The gear that drives a servo's output wheel sees the highest tooth load in the train: 48 N at stall. We need 100,000 a year.

It spins on a 1 mm hardened pin, between the top of a 3.25 mm pinion below (datum) and the cover's thrust face at 6.1. Both mates share an axis 6.5 mm away. The driver is a steel pinion: 9 teeth, module 0.3, 20 degrees, teeth 0.63 mm thick, reaching up to 1.2. The driven output wheel is glass-filled nylon: 19 teeth, module 0.5, 25 degrees, teeth 0.79 mm thick, from 1.25 to 6.05. Below the gear another wheel runs with its top at -0.15. Housing walls stand 5.6 mm from the pin. Speed is 270 rpm, in grease, with some damp.

Both ends of this gear are short of room. Its wheel must fit under the output wheel, which leaves a 1.0 mm face. At stall that takes 48 x 1.75 / 5.1 = 16.5 N before losses, or some 290 MPa in roots 0.43 mm thick. Hence hardened 42CrMo4, moulded from powder with wheel and pinion in one piece.

The wheel has 34 teeth and is 10.6 mm across. The pinion has only 7, which the 6.5 mm centres give with the 19-tooth output wheel. They are 0.72 mm thick, thinner than the nylon wheel's, because steel can spare the width. The pinion is 5 mm long and covers the output wheel's whole face.

The bore is broached to 1.03 mm for a free fit on the pin; 0.7 mm of metal remains under the tooth gaps. The gate hides in a 0.5 mm pocket that starts 1.8 mm from the axis, clear of the pinion it rests on.

The model, in CadQuery:

```python
"""Third gear, from z = 0 at its wheel's underside, 0.05 above the datum. DECK_TOP, WHEEL_Z, WHEEL_TOP and BEARING_Z are heights from the servo's bottom face."""

import math
import cadquery as cq

DECK_TOP = 18.2
PAD_H = 0.2
MODULE = (0.2, 0.25, 0.3, 0.5)
PRESSURE_ANGLE = (20, 20, 20, 25)
PINION_TEETH = (9, 10, 9, 7)
WHEEL_TEETH = (52, 42, 34, 19)
PINION_FORM = ((1.79, 1.35, 0.95), (2, 1.5, 0.8), (2.1, 1.55, 0.7), (1.44, 1, 1.05))
WHEEL_FORM = ((1.06, 0.6, 1.75), (0.95, 0.55, 1.75), (1.03, 0.68, 1.6), (1.58, 0.85, 1.15))
PINION_ROOT, WHEEL_ROOT = 0.45, 0.5  # least height of the round root, in modules; it always reaches up to the base circle
FACE = (0.9, 1.5, 1, 4.8)
WHEEL_GAP, END_PLAY = 0.2, 0.05  # each of the two stacks has three times this end play
WHEEL_Z = [DECK_TOP + PAD_H + END_PLAY]  # the wheels' undersides
for face in FACE[:3]:
    WHEEL_Z.append(WHEEL_Z[-1] + face + WHEEL_GAP)
WHEEL_TOP = WHEEL_Z[3] + FACE[3]
BEARING_Z = WHEEL_TOP + END_PLAY  # the cover's thrust face over both stacks
PIN_D = 1
RUN = 0.03
THIRD_BORE_D = PIN_D + RUN
POCKET_D, POCKET_DRAFT = 1.4, 10
POCKET_X, POCKET_DEPTH = (2.2, 3.1, 2.5, 3.15), (0.4, 0.5, 0.5, 0.5)


def polar(radius, angle):
    return radius * math.cos(angle), radius * math.sin(angle)


def gear_outline(teeth, stage, form, root_round, meshes_at):
    """Involute spur teeth with full-round roots. At 0 degrees a tooth points to the mate, at 180 a gap."""
    thickness, addendum, dedendum = form
    module, alpha = MODULE[stage], math.radians(PRESSURE_ANGLE[stage])
    base = module * teeth / 2 * math.cos(alpha)
    root, tip = module * (teeth / 2 - dedendum), module * (teeth / 2 + addendum)
    foot = root + root_round * module
    at_base = thickness / teeth + math.tan(alpha) - alpha
    first, last = (math.sqrt(max((r / base) ** 2 - 1, 0)) for r in (foot, tip))
    rolls = [math.sqrt(first**2 + (last**2 - first**2) * k / 4) for k in range(5)]
    flank = [(base * math.hypot(1, roll), at_base - roll + math.atan(roll)) for roll in rolls]  # radius, half the tooth's angle
    pitch = 2 * math.pi / teeth
    start = math.pi + pitch / 2 if meshes_at else 0
    outline = cq.Workplane("XY").moveTo(*polar(flank[0][0], start - flank[0][1]))
    for k in range(teeth):
        centre = start + k * pitch
        rising, falling, following = ([polar(r, centre + step + side * half) for r, half in flank] for step, side in ((0, -1), (0, 1), (pitch, -1)))
        outline = (
            outline.spline(rising[1:], includeCurrent=True)
            .threePointArc(polar(tip, centre), falling[-1])
            .spline(falling[-2::-1], includeCurrent=True)
            .threePointArc(polar(root, centre + pitch / 2), following[0])
        )
    return outline.close()


def wheel_outline(stage):
    return gear_outline(WHEEL_TEETH[stage], stage, WHEEL_FORM[stage], WHEEL_ROOT, 180 if stage == 2 else 0)


def pinion_outline(stage):
    return gear_outline(PINION_TEETH[stage], stage, PINION_FORM[stage], PINION_ROOT, 0 if stage == 2 else 180)


def gate_pocket(stage):
    """The room that is sunk round the gate of one stage's wheel, from z = 0 at its underside"""
    return (
        cq.Workplane("XY")
        .center(POCKET_X[stage], 0)
        .circle(POCKET_D / 2)
        .extrude(POCKET_DEPTH[stage], taper=POCKET_DRAFT)
    )


bore_d = THIRD_BORE_D
stage = 2
top = BEARING_Z

wheel = wheel_outline(stage).extrude(FACE[stage])
pinion = (
    pinion_outline(stage + 1)
    .extrude(top - END_PLAY - WHEEL_Z[stage] - FACE[stage])
    .translate((0, 0, FACE[stage]))
)

result = (
    wheel.union(pinion)
    .faces("<Z")
    .workplane(origin=(0, 0, 0))
    .cskHole(bore_d, bore_d + 0.2, 90)
    .cut(gate_pocket(stage))
)
```
